Background: an open belt drives a carriage, and each belt end must be gripped by its teeth. This part lies under the belt; a slider lies on top. Heights count from the beam's underside.
- Belt: 5 mm round-tooth profile, 15 mm wide, teeth down, land between the teeth at height 33.9, back at 35.6. Worst pull 392 N.
- The slider is 35 mm long and 23.5 mm wide. Its two cheeks, 4 mm wide, come down to height 31.7 beside a belt way of 15.5 mm. Four M2.5 x 10 screws pass down through it at 20 x 19.5 mm, their heads seated at 37.5.
- The slider, not the screws, has to take the pull.
- Everything travels in a channel 25 mm wide with its floor at 26.
- The belt is laid in from above, by hand.
- We need 1,000 a year.

Seven teeth fit into the slider's 35 mm, which makes 392 / 7 = 56 N a tooth. They lie in a grooved rib 15.3 mm wide, which also centres the plate in the slider's belt way. The rib starts at the middle of the first groove, since no tooth bears on that groove's inner flank.

Beside the rib, flat margins at 31.7 meet the cheeks, so the screws close metal on metal. Below them the plate is 4.7 mm thick, threaded through, and 1 mm clear of the channel's floor.

Without a stop the pull would load the screws sideways, with 98 N each. They would not break, but the slider has to take the pull, so a heel 2.5 mm thick stands up at the inner end and hooks behind the slider. The cheeks load it 1.9 mm above its root. Even if only the 2 x 4 mm of width behind them carried this, it would see about 90 MPa, which 6061-T6 bears easily. It also gives the belt's end a stop when it is laid in.

The plate is milled from flat bar.

The part in build123d (millimetres):

```python
"""Clamp plate."""

import math
from build123d import *

SIZE = 45
AXIS_Z = SIZE / 2
CHANNEL_Z = 26
PITCH, TEETH, BELT_W = 5, 15, 15
BELT_PLD = 0.57
PITCH_R = TEETH * PITCH / (2 * math.pi)
PULLEY_R = PITCH_R - BELT_PLD
GROOVE_R, GROOVE_DEPTH, GROOVE_MOUTH, TIP_R = 1.55, 2.2, 3.5, 0.4  # HTD 5M groove
CLAMP_TEETH = 7
CLAMP_W = 23.5
CLAMP_Z = CHANNEL_Z + 1
CLAMP_L = CLAMP_TEETH * PITCH
LAND_Z = AXIS_Z + PULLEY_R
MARGIN_Z, HEEL_L, HEEL_Z = LAND_Z - GROOVE_DEPTH, 2.5, 35.5
BELT_WAY = BELT_W + 0.5
RIB_PLAY = 0.2
CLAMP_HOLES = [(x, y) for x in (-10, 10) for y in (-9.75, 9.75)]
CLAMP_SCREW_L = 10
BASE = (Align.CENTER, Align.CENTER, Align.MIN)


def groove_section():
    """One HTD 5M groove: its mouth at the origin, its depth toward -X."""
    with BuildSketch() as groove:
        centre = GROOVE_R - GROOVE_DEPTH
        with BuildLine():
            Polyline((centre, GROOVE_R), (0.5, GROOVE_MOUTH / 2), (0.5, -GROOVE_MOUTH / 2), (centre, -GROOVE_R))
            ThreePointArc((centre, -GROOVE_R), (-GROOVE_DEPTH, 0), (centre, GROOVE_R))
        make_face()
    return groove.sketch


def clamp_section():
    """The toothed rib, along the belt and up. It begins at the first groove's middle: no tooth bears on its inner flank."""
    with BuildSketch() as section:
        with Locations((CLAMP_L / 2, CLAMP_Z)):
            Rectangle(CLAMP_L - PITCH / 2, LAND_Z - CLAMP_Z, align=(Align.MAX, Align.MIN))
        with Locations(*[Location(((k - CLAMP_TEETH // 2) * PITCH, LAND_Z), 90) for k in range(CLAMP_TEETH)]):
            add(groove_section(), mode=Mode.SUBTRACT)
        fillet(section.vertices().group_by(Axis.Y)[-1].sort_by(Axis.X)[:-1], TIP_R)
    return section.sketch


with BuildPart() as plate:
    with Locations((0, 0, CLAMP_Z)):
        Box(CLAMP_L, CLAMP_W, MARGIN_Z - CLAMP_Z, align=BASE)
    with Locations((-(CLAMP_L + HEEL_L) / 2, 0, CLAMP_Z)):
        Box(HEEL_L, CLAMP_W, HEEL_Z - CLAMP_Z, align=BASE)
    extrude(Plane.XZ * clamp_section(), amount=(BELT_WAY - RIB_PLAY) / 2, both=True)
    with Locations(*[(x, y, CLAMP_Z) for x, y in CLAMP_HOLES]):
        Cylinder(2.5 / 2, CLAMP_SCREW_L, align=BASE, mode=Mode.SUBTRACT)

result = plate.part
```
